A pipette's thumb must feel where the measured dose ends and then push on to expel the last drop; this cup is the sprung stop between the two. Measured up from the handle's stopper wall, in a 12.6 mm bore, the plunger's 7 mm foot must meet it at 4 mm and carry it 2.5 mm down onto the wall, while a spring 10.6 mm inside and 12.2 mm outside lifts it from 7.8 mm with 7.5 N against a nut face at 9 mm. A 5.8 mm neck with a 5 mm end comes up through a 6.1 mm hole in the wall to 4.5 mm at rest, and leaves and returns on each long stroke; the thumb may press with 50 N, and 100,000 are needed a year.

Three heights fix the cup. It hangs 2.5 mm above the wall, its floor is 1.5 mm thick to meet the foot at 4 mm, and it is 6.5 mm tall to reach the nut at 9 mm. A 1.2 mm flange at the top puts the spring's seat at 7.8 mm.

The flange is 12.4 mm across and guides the cup in the bore. The body, at most 10.1 mm, fits inside the spring.

The foot lands on a ring between the 6.1 mm hole and its own 7 mm edge. At 50 N that is 50 / (π × (3.5² − 3.05²)) = 5.4 MPa, easy for acetal, which also slides well in the bore.

The returning neck could catch on the hole's edge, so the hole opens to 6.9 mm below and accepts a 5 mm end up to 0.9 mm off centre. The upper mouth is widened for the foot in the same way.

It is injection moulded. A flat on the flange keeps the gate's scar off the bore.

The part in CadQuery (millimetres):

```python
"""Stop cup.

X points up the pipette from the cup's underside, which at rest hangs 2.5 mm above the stopper wall.
Names in _X are places along the whole pipette; the wall's top, from which the brief measures, is SEAT_X."""

import cadquery as cq

STROKE = 10
BLOW_OUT = 2.5
STOPPER_X = 184
SEAT_X = STOPPER_X + 2
KNOB_X = 200
CUP_X = SEAT_X + BLOW_OUT
CUP_FLANGE = 1.2
CUP_FLAT = 5.6
GUIDE_R, LEAD_IN = 3.05, 0.4  # radius of the hole for the neck, and how far the cup's two mouths widen a side
CALIBRATION_X = 195

floor, top = KNOB_X - STROKE - CUP_X, CALIBRATION_X - CUP_X
cup = (
    cq.Workplane("XY")
    .polyline([
        (0, GUIDE_R + LEAD_IN), (0, 4.95), (top - CUP_FLANGE, 5.05), (top - CUP_FLANGE, 6.2), (top, 6.2), (top, 3.8 + LEAD_IN),
        (top - 2 * LEAD_IN, 3.8), (floor, 3.7), (floor, GUIDE_R), (2 * LEAD_IN, GUIDE_R),
    ])
    .close()
    .revolve(360, (0, 0, 0), (1, 0, 0))
    .faces("<X")
    .edges(cq.selectors.RadiusNthSelector(-1))
    .fillet(0.4)
)
above_flat = cq.Workplane("XY", origin=(0, 0, CUP_FLAT)).rect(4 * top, 4 * top).extrude(top)

result = cup.cut(above_flat)
```
